The underside, lower nose and stern of a tracked robot's welded hull. Sizes in mm: x from mid-length, positive to the rear; y from the centreline; z from the ground.

- Belly at z 75 from x -287 to 412, then through (437, 100) and (437, 215). The nose rises at 52 degrees.
- It meets the upper shell at (-417, 242) and (422, 226), edge to edge.
- Side walls 3 thick, inner faces at y ±175, notched 30.2 long at x -120 and 200.
- Through the nose, hands need at least 135 x 270. Its cover's weld-in nuts, 11 across, sit 118 and 220 down the slope from the hull's crease at (-437, 267), at y ±166, and at 220 also at y ±55.
- Stern: a 16 mm socket neck at y -42, z 128; a 12 mm vent at y -110, z 197.
- Stones strike it, and water must stay out. It is painted after welding.
- 60 a year.

One folded strip can make belly, nose and stern, so no seam crosses the belly where stones strike. I cut it by laser from 3 mm S235, the walls' own thickness, which suits fillet welds along both edges. Four bends at an inner radius of 3 mm follow the given line.

The strip is 350 mm wide, which fills the gap between the walls without play, and 356 mm across its tabs. So it doesn't drop in: the walls are brought up to its edges from both sides. Two tabs a side, 30 mm long, stand out 3 mm into the walls' notches with 0.1 mm of play at each end. They set the floor's place before welding and finish flush with the outside.

The nose opening is 153 x 304 mm with 12 mm corners. That leaves 23 mm of sheet on each side for the cover's seal and nuts. The nuts get 11.3 mm holes and are welded in. Socket and vent get 16.4 and 12.4 mm, which leaves room for the paint.

The part in FreeCAD (millimetres):

```python
"""Hull floor."""

import math
import FreeCAD as App
import Part
from FreeCAD import Vector


def polar(radius, angle, centre=(0, 0)):
    return (centre[0] + radius * math.cos(math.radians(angle)), centre[1] + radius * math.sin(math.radians(angle)))


HULL_Y, HULL_T, HULL_BEND_R = 178, 3, 3
HULL_IN = HULL_Y - HULL_T
FLOOR_Z, RIM_Z, TAIL_X, TAIL_CHAMFER = 75, 315, 437, 25
CREASE, NOSE_UP, NOSE_DOWN, RIM_END_X, TAIL_SLOPE = (-437, 267), 37, 52, 300, 36
CHIN = polar((CREASE[1] - FLOOR_Z) / math.sin(math.radians(NOSE_DOWN)), -NOSE_DOWN, CREASE)
RIM_FRONT = polar((RIM_Z - CREASE[1]) / math.sin(math.radians(NOSE_UP)), NOSE_UP, CREASE)
RIM_END = (RIM_END_X, RIM_Z)
TAIL_SLOPE_L = (TAIL_X - RIM_END_X) / math.cos(math.radians(TAIL_SLOPE))
TAIL_TOP = polar(TAIL_SLOPE_L, -TAIL_SLOPE, RIM_END)
TAIL_LOW = [(TAIL_X, FLOOR_Z + TAIL_CHAMFER), (TAIL_X - TAIL_CHAMFER, FLOOR_Z)]
NOSE_SEAM, TAIL_SEAM = 32, 18  # where floor and top frame are butted
TOP_LINE = [polar(NOSE_SEAM, -NOSE_DOWN, CREASE), CREASE, RIM_FRONT, RIM_END, polar(TAIL_SLOPE_L - TAIL_SEAM, -TAIL_SLOPE, RIM_END)]
FLOOR_LINE = [TOP_LINE[-1], TAIL_TOP, *TAIL_LOW, CHIN, TOP_LINE[0]]
TAB_X = (-120, 200)
TAB_L = 30
OPENING_Y, OPENING_R = 152, 12
NOSE_OPENING = (52, 205)
BOSS_HOLE = 11.3
SCREW_Y = 166
NOSE_LOW_SCREWS = [*((s, y) for s in (16, 118, 220) for y in (-SCREW_Y, SCREW_Y)), (220, -SCREW_Y / 3), (220, SCREW_Y / 3)]
CHARGE_AT, VENT_AT = (-42, 128), (-110, 197)  # in the stern, as (y, z)
SOCKET_HOLE = 16.4
VENT_HOLE = 12.4


def block(x, y, z):
    return Part.makeBox(abs(x[1] - x[0]), abs(y[1] - y[0]), abs(z[1] - z[0]), Vector(min(x), min(y), min(z)))


def turns(line):
    """The angle at each corner of a line, positive to the left."""
    headings = [math.degrees(math.atan2(b[1] - a[1], b[0] - a[0])) for a, b in zip(line, line[1:])]
    return headings, [(b - a + 180) % 360 - 180 for a, b in zip(headings, headings[1:])]


def beside(line, gap):
    """The line that runs this far to the left."""
    headings, angles = turns(line)
    corners = [polar(gap / math.cos(math.radians(a / 2)), h + 90 + a / 2, p) for p, h, a in zip(line[1:], headings, angles)]
    return [polar(gap, headings[0] + 90, line[0]), *corners, polar(gap, headings[-1] + 90, line[-1])]


def bent(line, t, r):
    """The section of a sheet that lies to the right of the line, bent to the inner radius r."""
    def point(p):
        return Vector(p[0], 0, p[1])

    def straight(a, b):
        return Part.LineSegment(point(a), point(b)).toShape()

    headings, angles = turns(line)
    inside = beside(line, -t)
    skins = []
    for skin, outer in ((line, -1), (inside, 1)):
        edges = []
        at = skin[0]
        for corner, heading, angle in zip(skin[1:], headings, angles):
            radius = r + t * (angle * outer > 0)
            back = radius * math.tan(math.radians(abs(angle) / 2))
            start, end = polar(-back, heading, corner), polar(back, heading + angle, corner)
            side = math.copysign(90, angle)
            centre = polar(radius, heading + side, start)
            middle = polar(radius, heading - side + angle / 2, centre)
            edges.append(straight(at, start))
            edges.append(Part.Arc(point(start), point(middle), point(end)).toShape())
            at = end
        edges.append(straight(at, skin[-1]))
        skins.append(edges)
    first, second = skins
    return Part.Face(Part.Wire([*first, straight(line[-1], inside[-1]), *reversed(second), straight(inside[0], line[0])]))


def slope(point, angle, outward):
    """A face of the hull: x runs from the point at this angle, z outward (1: to the left of x)."""
    along, normal = polar(1, angle), polar(1, angle + 90 * outward)
    x, z = Vector(along[0], 0, along[1]), Vector(normal[0], 0, normal[1])
    return App.Placement(Vector(point[0], 0, point[1]), App.Rotation(x, z.cross(x), z, "ZXY"))


NOSE_LOW = slope(CREASE, -NOSE_DOWN, -1)
STERN = App.Placement(Vector(TAIL_X, 0, 0), App.Rotation(Vector(0, 1, 0), Vector(0, 0, 1), Vector(1, 0, 0), "ZXY"))


def holes(plane, places, d, reach=8):
    return [Part.makeCylinder(d / 2, 2 * reach, Vector(x, y, -reach)).transformed(plane.toMatrix()) for x, y in places]


def opening(plane, span, half=OPENING_Y, radius=OPENING_R):
    window = block(span, (-half, half), (-8, 8))
    window = window.makeFillet(radius, [e for e in window.Edges if e.BoundBox.ZLength > 1])
    return window.transformed(plane.toMatrix())


def tabs(z):
    return [
        block((x - TAB_L / 2, x + TAB_L / 2), (way * HULL_IN, way * HULL_Y), (z, z + HULL_T))
        for x in TAB_X
        for way in (-1, 1)
    ]


section = bent(FLOOR_LINE, HULL_T, HULL_BEND_R).translated(Vector(0, -HULL_IN, 0))
floor = section.extrude(Vector(0, 2 * HULL_IN, 0))
floor = floor.multiFuse(tabs(FLOOR_Z)).removeSplitter()
floor = floor.cut(opening(NOSE_LOW, NOSE_OPENING))
floor = floor.cut(holes(NOSE_LOW, [p for p in NOSE_LOW_SCREWS if p[0] > NOSE_SEAM], BOSS_HOLE))
for at, d in ((CHARGE_AT, SOCKET_HOLE), (VENT_AT, VENT_HOLE)):
    floor = floor.cut(holes(STERN, [at], d, HULL_T + 0.5))

result = floor
Part.show(result)
```
